A pool cleaner's debris basket drops in from above; water enters below and leaves through its sides. Datum: its centre, on its seats.

- Bay: 99 mm to each side, 69 mm ahead, 65 mm behind.
- Seats: six ribs under the floor's edge, one at the middle of each side, and two each at front and rear, 25 mm to each side.
- Guides: eight ribs, 26 mm high and 0.7 mm clear of the walls; at the sides 30 mm ahead and behind, at front and rear 25 mm to each side.
- Inlet sleeve: 124.3 x 28.3 mm outside, centred 5 mm ahead, 10 mm high.
- Lid: a panel 173 mm up carries a foam frame, 4 mm thick, to be squeezed to 2.7 mm. Its outline is 196 x 128 mm, its width 5.5 mm.
- Inlet flap: four 4 mm plugs for a 2.2 mm wall, 16 and 48 mm to each side, 17 mm behind.
- Handle: 4 mm pins, 7 mm ahead, 161 mm up; it must stay upright when raised.
- Lifting springs: four, 12 mm across, 45 mm to each side, 39 mm behind and 41 mm ahead.
- Hold 2.5 litres and 1 kg; stop 0.15 mm grains at 7 m³/h.
- Loads: 30 N lifting; 0.07 bar outward when clogged.
- 60,000 a year.

Slots fine enough for 0.15 mm can't be moulded, so the PP frame is moulded round panels of filter cloth. PP is tough and rinses clean. Twenty-four windows give about 490 cm², and 7 m³/h pass at only 0.04 m/s.

The walls are 2.2 mm thick and lean by 1.2 degrees, so debris slides out. Bars 5 mm wide part the windows. A rib 3.5 mm high makes a bar about ten times stiffer against a clogged mesh. The ribs stand outside, within the 5 mm by which the collar overhangs.

The rim lies 170.3 mm up, where the foam is squeezed to 2.7 mm. The basket holds about 3 litres.

In the floor, a hollow chimney slips over the inlet sleeve with 1.3 mm round it. Left open, this gap would miss the brief: the guides let the basket stand 0.7 mm aside, which opens the gap to 2 mm along one side, and sand thirteen times as coarse as the 0.15 mm to be stopped would escape past the cloth. So a lip of soft TPE, of a grade that bonds to PP, is moulded on round the chimney's foot, 0.5 mm thick and reaching 3 mm inward, to wipe the sleeve. With the basket aside it still overlaps the sleeve by 0.9 mm on the wide side, and has 0.6 mm to turn up in on the narrow one. The water in the chimney presses it against the sleeve. A band under the floor, 1.6 mm wide and 2 mm high, carries the lip. The chimney rises 28 mm, so about 0.3 litres of settled sand, or 0.5 kg, stay below its mouth; the flap must hold back the rest of the 1 kg. The chimney's roof takes the flap's plugs. Rings beneath locate the springs. The collar has the handle's pin holes, and two stops that hold it upright.

The model, in CadQuery:

```python
"""Basket, drawn where it sits in the cleaner: the brief's datum lies at (0, 195, 36), ahead is -y and up is +z."""

import math
import cadquery as cq

DRAFT = 0.6
SIDES = (1, -1)
PIN = 4
THROAT_Y = 190
THROAT_HALF = 60
THROAT_WIDTH = 24
SPRING_SEATS = [(s * 45, 234) for s in SIDES] + [(s * 45, 154) for s in SIDES]
PANEL_Z = 209
FOAM_SQUEEZED = 2.7
BASKET_Y, BASKET_HALF, BASKET_DEPTH, BASKET_CORNER, BASKET_DRAFT, BASKET_WALL = 195, 92, 116, 16, 1.2, 2.2
BASKET_Z, STEP_Z, COLLAR, CHIMNEY_TOP, MESH, BAR = 36, 192, 5, 64, 0.5, 5
BASKET_TOP = PANEL_Z - FOAM_SQUEEZED
THROAT_ROOM, LIP, LIP_REACH = 3.5, 0.5, 3  # from the throat to the chimney's wall, and the lip that wipes the sleeve between them
WINDOW_ROWS, INLET_PLUGS, INLET_PLUG_Y = ((46, 113), (119, 183)), (-48, -16, 16, 48), THROAT_Y + 22
HANDLE_Y = 188
HANDLE_Z = 197.1
HANDLE_R = 5


def rectangle(width, depth, radius):
    return cq.Sketch().rect(width, depth).vertices().fillet(radius)


def lean(length, draft=DRAFT):
    return abs(length) * math.tan(math.radians(draft))


def prism(half, front, rear, radius, start, end, draft=0.0):
    """A rounded rectangle, half wide to each side and from front to rear, extruded from start to end and narrowing by draft."""
    plane = cq.Plane((0, (front + rear) / 2, start), (1, 0, 0), (0, 0, 1 if end > start else -1))
    return cq.Workplane(plane).placeSketch(rectangle(2 * half, rear - front, radius)).extrude(abs(end - start), taper=draft)


def basket_prism(grow, start, end, draft):
    half, deep = BASKET_HALF + grow, BASKET_DEPTH / 2 + grow
    return prism(half, BASKET_Y - deep, BASKET_Y + deep, BASKET_CORNER + grow, start, end, draft)


def chimney(grow):
    """The hollow that slips over the inlet sleeve and the chamber for the flap's plugs behind it, with grow round them."""
    half, front, rear = THROAT_HALF + THROAT_ROOM + grow, THROAT_Y - THROAT_WIDTH / 2 - THROAT_ROOM - grow, THROAT_Y + THROAT_WIDTH / 2 + THROAT_ROOM
    top = CHIMNEY_TOP - BASKET_WALL + grow
    if grow:
        return prism(half, front, INLET_PLUG_Y + 5 + grow, 4 + grow, BASKET_Z, top, DRAFT)
    sleeve = prism(half, front, rear, 4, BASKET_Z, top, DRAFT)
    return sleeve.union(prism(half, rear + 1.8, INLET_PLUG_Y + 5, 4, BASKET_Z, top, DRAFT))


def lip_prism(grow, start, end):
    """The outline of the chimney's hollow at its foot, grown by grow."""
    half, deep = THROAT_HALF + THROAT_ROOM + grow, THROAT_WIDTH / 2 + THROAT_ROOM + grow
    return prism(half, THROAT_Y - deep, THROAT_Y + deep, 4, start, end)


def wall_reach(angle):
    return BASKET_DEPTH / 2 if angle % 180 else BASKET_HALF


def basket_wall(angle):
    """The inner face of a wall before it is turned to angle: x along it, y up from the step, z outward."""
    tilt = math.radians(BASKET_DRAFT)
    return cq.Workplane(cq.Plane((wall_reach(angle) - BASKET_WALL, 0, STEP_Z), (0, 1, 0), (math.cos(tilt), 0, -math.sin(tilt))))


def turned(shape, angle):
    return shape.rotate((0, 0, 0), (0, 0, 1), angle).translate((0, BASKET_Y, 0))


def mesh_half(angle):
    return (BASKET_HALF if angle % 180 else BASKET_DEPTH / 2) - BASKET_CORNER - 2


def mesh_panel(angle):
    low, high = WINDOW_ROWS[0][0] - STEP_Z - 4, WINDOW_ROWS[1][1] - STEP_Z + 4
    panel = basket_wall(angle).center(0, (low + high) / 2).placeSketch(rectangle(2 * mesh_half(angle), high - low, 2)).extrude(MESH)
    return turned(panel, angle)


def basket_bars(angle):
    """Where the upright bars of one wall stand, with the two that border its windows."""
    half, columns = mesh_half(angle) - BAR / 2, 4 if angle % 180 else 2
    return [half * (2 * k / columns - 1) for k in range(columns + 1)]


def basket_windows(angle, low, high):
    """One row of windows of one wall, cut from the mesh outward."""
    bars = basket_bars(angle)
    panes = (
        cq.Workplane("YZ")
        .workplane(offset=wall_reach(angle) - 12)
        .pushPoints([((a + b) / 2, (low + high) / 2) for a, b in zip(bars, bars[1:])])
        .rect(bars[1] - bars[0] - BAR, high - low)
        .extrude(15)
        .edges("|X")
        .fillet(3)
    )
    return turned(panes, angle)


def basket_ribs(angle):
    """They stiffen the bars against a finger, and against the pump when the mesh is clogged."""
    bars, (low, below, above, high) = basket_bars(angle), [z - STEP_Z for row in WINDOW_ROWS for z in row]
    root = basket_wall(angle).workplane(offset=BASKET_WALL - 0.2)
    upright = root.pushPoints([(u, (low + high) / 2) for u in bars[1:-1]]).rect(2.2, high - low + 2).extrude(3.7, taper=2)
    level = root.pushPoints([(0, (below + above) / 2)]).rect(bars[-1] - bars[0] + 4, 2.2).extrude(3.7, taper=2)
    return turned(upright.union(level), angle)


top, inside = BASKET_TOP, BASKET_HALF + COLLAR - BASKET_WALL
basket = (
    basket_prism(0, STEP_Z, BASKET_Z, BASKET_DRAFT)
    .union(basket_prism(COLLAR, top, STEP_Z - BASKET_WALL, DRAFT))
    .cut(basket_prism(COLLAR - BASKET_WALL, top, STEP_Z, DRAFT))
    .cut(basket_prism(-BASKET_WALL, STEP_Z, BASKET_Z + BASKET_WALL, BASKET_DRAFT))
)
for angle in range(0, 360, 90):
    basket = basket.cut(mesh_panel(angle))
    for low, high in WINDOW_ROWS:
        basket = basket.cut(basket_windows(angle, low, high))
    basket = basket.union(basket_ribs(angle))
basket = basket.union(chimney(BASKET_WALL)).cut(chimney(0))

# The lip of soft TPE and the band that carries it, moulded on; drawn flat, as it is before the sleeve turns it up
lip = (
    lip_prism(1.6, BASKET_Z, BASKET_Z - 2)
    .cut(lip_prism(0, BASKET_Z - LIP, BASKET_Z - 3))
    .cut(lip_prism(-LIP_REACH, BASKET_Z + 1, BASKET_Z - 3))
)
basket = basket.union(lip)
basket = basket.cut(prism(THROAT_HALF - 2, THROAT_Y - 11, THROAT_Y + 12, 3, CHIMNEY_TOP - 4, CHIMNEY_TOP + 1))
plug_holes = (
    cq.Workplane("XY", origin=(0, 0, CHIMNEY_TOP - 4))
    .pushPoints([(x, INLET_PLUG_Y) for x in INLET_PLUGS])
    .circle(4.2 / 2)
    .extrude(5)
)
basket = basket.cut(plug_holes)

spring_seat = (
    cq.Workplane("XZ")
    .polyline([
        (16.6 / 2, BASKET_Z),
        (16.6 / 2 - lean(2, 3), BASKET_Z - 2),
        (13.4 / 2, BASKET_Z - 2),
        (13.4 / 2 - lean(2, 3), BASKET_Z),
    ])
    .close()
    .revolve(360, (0, 0, 0), (0, 1, 0))
)
for x, y in SPRING_SEATS:
    basket = basket.union(spring_seat.translate((x, y, 0)))

stop = HANDLE_Y - HANDLE_R - 1.45
stops = (
    cq.Workplane("XY", origin=(0, 0, STEP_Z - 1))
    .pushPoints([(s * (BASKET_HALF + inside - 0.5) / 2, stop) for s in SIDES])
    .rect(inside - BASKET_HALF + 2.5, 3)
    .extrude(top - 1.6 - (STEP_Z - 1), taper=DRAFT)
)
basket = basket.union(stops)  # holds the raised handle upright
basket = basket.cut(cq.Workplane("YZ").center(HANDLE_Y, HANDLE_Z).circle((PIN + 0.25) / 2).extrude(inside + 4, both=True))

result = basket
```
